Pivot for the ends of a small plastic link between a wearable seat and the wearer's shoe.

The joint, from one outer face to the other:
- an ear about 4.4 thick with a 3.96 bore;
- a gap of 10.1, holding a link bar 4.75 thick with a 4.25 bore, and a rubber spacer with a 4.1 bore;
- a second ear like the first. The outer faces are about 19 apart.

The bar swings with every step, while the pivot stays fixed in the ears. It carries up to 100 N across its length. It is pushed in from one side at final assembly, must show clearly when it is home, and must not work out. No more than 2 mm may stand out at either side, near the ankle. Sweat and wet cleaning are normal. Annual quantity: 80,000.

The load is small. The bar sits off centre between the ears, so 100 N bends the pin with 100 × 4.7 × 9.7 / 14.4 = 317 N mm, which is 317 / 6.3 = 50 MPa in a 4 mm shank. Soft cold-heading steel C10C is enough and needs no heat treatment. Plain wire, headed at 80,000 a year, wastes almost nothing. Black zinc protects it.

At 4.0 the shank presses into the 3.96 ears and turns freely in the bar's 4.25 bore, so movement happens where it should. A knurl under the head adds grip. The program leaves the shank plain there, so the order must call for it: straight, 3 long and 4.1 across its crests, which keeps it within the first ear and clear of the bar.

The head is flat, 7 across and 1.2 high. It shows when the pin is home, spreads its seat on the plastic and stays within the 2 mm allowed beside the ankle; its edge is bevelled. The shank is 19 long, so it fills both ears and ends almost flush on the far side. Its tip tapers over 0.8 to find the second ear past the rubber spacer.

CAD program (FreeCAD, mm):

```python
"""Link pin."""

import FreeCAD as App
import Part
from FreeCAD import Vector

PIN_D, LINK_PIN_L = 4, 19
PIN_RIM = 1.5
PIN_HEAD_H = 1.2


def pin_profile(d, length):
    """Radius and height round a flat-headed pivot pin, whose head bears on z = 0; the knurl under the head is not drawn."""
    r, head = d / 2, d / 2 + PIN_RIM
    return [(0, -length), (r - 0.4, -length), (r, 0.8 - length), (r, 0), (head, 0), (head, PIN_HEAD_H - 0.4), (head - 0.5, PIN_HEAD_H), (0, PIN_HEAD_H)]


points = [Vector(x, 0, z) for x, z in pin_profile(PIN_D, LINK_PIN_L)]
profile = Part.Face(Part.makePolygon(points + points[:1]))
pin = profile.revolve(Vector(0, 0, 0), Vector(0, 0, 1), 360)

result = pin
Part.show(result)
```
